Close the open end of a robot's elbow housing. Dealers take this piece off to reach the electronics. Datum: z is the joint's axis, x points to the housing's side port, and the origin is where their axes cross.

The housing is Ø84 with a 4 mm wall. Its rim is cut by a plane that crosses the axis at z 36 and rises 10° toward +x. Three bosses inside the wall, 5.6 mm wide, end flush with that rim. They hold M2.5 threads at radius 36.5, at 180°, 43° and −43°, parallel to z. A foam gasket, 1.5 mm thick and 3.2 mm wide, lies on the rim, its outer edge 0.2 mm inside the housing's skin. It seals when held at 1.0 mm, however hard the screws are driven. Boards and wires stand up to z 55 within radius 30.

Stay flush with the housing. Expect steam, spills, wiping and knocks from cups. We build 600 arms a year, one per arm.

A light cover that takes knocks and is made 600 times a year suits an injection moulding in PC-ABS, painted. The wall is 2 mm. The sides taper toward the top so that the part leaves the mould along z, and the slanted rim needs no slide.

The top is at z 59. Under its shallow 1.2 mm recess the ceiling is at z 55.8, just over the wires. The outer edge is rounded by 3.5 mm.

The gasket's squeeze must not depend on the fitter. The cap's edge stops 1 mm above the housing's rim, but the three screw bosses run on inside the gasket until they touch metal. The screws then clamp solid, and the foam stays at 1.0 mm.

The screws seat 4 mm below the top in Ø5.4 counterbores, so nothing stands proud for a cloth to catch. Because the rim slants, the screw opposite the port is 30 mm long and the other two are 20 mm.

The screw holes open inside the gasket, and under bare heads a spill in the counterbores would seep through them to the electronics. So a soft nylon washer, 2.7 x 5 x 0.5 mm, goes under each head and seals it. The heads still lie 1 mm below the top, and at least 4 mm of thread holds.

The part in CadQuery (millimetres):

```python
"""Elbow cap."""

from math import cos, radians, sin, tan
import cadquery as cq

R, SEAM, TOP, RECESS, SCREW_CIRCLE = 42, 36, 59, 32.5, 36.5
SLANT = 10
CAP_ANGLES, CAP_WALL, CAP_TAPER, CAP_EDGE, CAP_RECESS, CAP_SEAT = [180, 43, -43], 2, 1.6, 3.5, 1.2, 4
CAP_COUNTERBORE, CAP_BOSS = 2.7, 4.6  # radii at the screw's seat and at the boss's root; the head has its room to DIN 974 after painting
GASKET_FITTED = 1
LENS_HOLE = 20
CLEAR = {2.5: 2.9}


def polar(r, angle):
    return (r * cos(radians(angle)), r * sin(radians(angle)))


def cones(circle, z, bottom_radius, top_radius, height):
    """Upright cones on a bolt circle, standing at z."""
    cone = cq.Solid.makeCone(bottom_radius, top_radius, height)
    return (
        cq.Workplane("XY", origin=(0, 0, z))
        .pushPoints([polar(circle, a) for a in CAP_ANGLES])
        .eachpoint(lambda loc: cone.moved(loc))
    )


def above_seam(lift=0):
    """All that lies above the slanted seam."""
    slant = radians(SLANT)
    plane = cq.Plane(origin=(0, 0, SEAM), xDir=(cos(slant), 0, sin(slant)), normal=(-sin(slant), 0, cos(slant)))
    return cq.Workplane(plane).workplane(offset=lift).circle(2 * R).extrude(TOP)


def cap_body(wall=0):
    """The cap's outside, or with a wall its inside, drawn down past the seam."""
    rise = R * tan(radians(SLANT))
    r, top, low = R - wall, TOP - wall, SEAM - rise - 2 - wall
    return (
        cq.Workplane("XZ")
        .polyline([(0, low), (r + 0.1, low), (r - 0.25, SEAM + rise + 2), (r - CAP_TAPER, top),
                   (RECESS + 0.4 + wall / 2, top), (RECESS - 0.4 + wall / 2, top - CAP_RECESS),
                   (0, top - CAP_RECESS)])
        .close()
        .revolve(360, (0, 0, 0), (0, 1, 0))
        .faces(">Z")
        .edges(cq.selectors.RadiusNthSelector(-1))
        .fillet(CAP_EDGE - wall)
    )


def cap_room():
    """What the mould's core forms: the inside, less three bosses, and their tapered holes."""
    seat = TOP - CAP_SEAT
    return (
        cap_body(CAP_WALL)
        .cut(cones(SCREW_CIRCLE + 0.8, TOP - 40, 3.3, CAP_BOSS, 40))
        .union(cones(SCREW_CIRCLE, seat - 30, 1.8, CLEAR[2.5] / 2, 30))
    )


def cap_skin(window=False):
    """What the mould's cavity forms: the outside, with the seats of the screws and their nylon washers."""
    skin = cap_body().cut(
        cones(SCREW_CIRCLE, TOP - CAP_SEAT, CAP_COUNTERBORE, CAP_COUNTERBORE + 0.1, CAP_SEAT + 1)
    )
    if window:
        skin = skin.cut(cq.Workplane("XY", origin=(0, 0, TOP)).circle(LENS_HOLE).extrude(-(CAP_RECESS + CAP_WALL)))
    return skin


def cap_stops():
    """Inside the gasket the bosses run on down to the housing, so the screws clamp solid and the gasket's squeeze is set"""
    return (
        cq.Workplane("XY")
        .circle(SCREW_CIRCLE + 1)
        .extrude(TOP)
        .rotate((0, 0, 0), (0, 0, 1), 90)
        .intersect(above_seam())
    )


window = False

above = above_seam(GASKET_FITTED).union(cap_stops())
result = cap_skin(window).cut(cap_room()).intersect(above)
```
